A tractor implement hangs by two lower hitch pins, and each pin spans a fork; this part is the fork's inner cheek, 80 a year. All places are from the axis of the implement's toolbar, a 180 mm square tube with 20 mm corner radii: the 36.6 mm pin lies 390 mm ahead and 390 mm below, and a 100 mm square cross tube and a spacer of the same section meet the cheek's two faces, centred 265 mm ahead and 265 mm below. A cross plate on the toolbar's front face begins 10 mm above the axis and must stay clear. With the machine lifted the pin pushes each cheek up and rearward with 15 kN, and with twice that over bumps, in mud and rain.

The load lies in one plane and runs from the pin to the toolbar, so a flat plate does it: 20 mm S355, laser-cut, welded and painted with the frame. Being flat, it serves left and right.

The plate grips the toolbar on two sides. It runs along the underside from 70 mm behind the axis, and up the front face to the level of the axis, 10 mm short of the cross plate. The inner corner is rounded by 20 mm to follow the tube, so the weld has no gap to bridge.

The bore is 37.2 mm, 0.6 mm over the pin. At 30 kN the pin presses with 30,000 / (36.6 × 20) = 41 MPa. At least 46 mm of plate surrounds the bore, and the outer corners there have 60 mm radii. Between pin and toolbar the plate is broad enough to back the whole end of the 100 mm cross tube, which can then be welded all round.

CAD program (build123d, mm):

```python
"""Lower lug."""

from functools import cache
from build123d import *

BAR = 180
BAR_WALL = 10
BAR_Y = 1510
BAR_Z = 1090
BAR_BOTTOM = BAR_Z - BAR / 2
BAR_REAR = BAR_Y - BAR / 2
BAR_FRONT = BAR_Y + BAR / 2
LOWER_PIN_D = 36.6
PIN_Y = 1900
LOWER_PIN_Z = 700
PIN_PLAY = 0.6
LUG_T = 20
WEB_Z = 1100
HOSE_WAY = (150, 150)
CUT = Mode.SUBTRACT


def outline(corners):
    """A polygon; a third number rounds that corner."""
    with BuildSketch() as sketch:
        Polygon(*[c[:2] for c in corners], align=None)
        for u, v, *radius in corners:
            if radius:
                fillet(sketch.vertices().sort_by_distance((u, v, 0))[0], radius[0])
    return sketch.sketch


def hitch_plate(corners, t, bores, windows=()):
    """A plate along the travel, drawn in the machine's y and z, about the toolbar's axis."""
    with BuildPart() as plate:
        with BuildSketch(Plane.YZ):
            with Locations((-BAR_Y, -BAR_Z)):
                add(outline(corners))
                for spot, d in bores:
                    with Locations(spot):
                        Circle(d / 2, mode=CUT)
                for spot in windows:
                    with Locations(spot):
                        RectangleRounded(*HOSE_WAY, 40, mode=CUT)
        extrude(amount=t / 2, both=True)
    return plate.part


BAR_R = 2 * BAR_WALL
JAW = [(BAR_FRONT, BAR_BOTTOM, BAR_R), (BAR_REAR + BAR_R, BAR_BOTTOM), (BAR_REAR + BAR_R, BAR_BOTTOM - 60, 20),
       (PIN_Y - 40, LOWER_PIN_Z - 65, 60), (PIN_Y + 65, LOWER_PIN_Z - 65, 60), (PIN_Y + 65, LOWER_PIN_Z + 50, 60)]


@cache
def make_lower_lug():
    return hitch_plate([(BAR_FRONT, WEB_Z - 10), *JAW, (1700, WEB_Z - 10, 40)], LUG_T, [((PIN_Y, LOWER_PIN_Z), LOWER_PIN_D + PIN_PLAY)])


result = make_lower_lug()
```
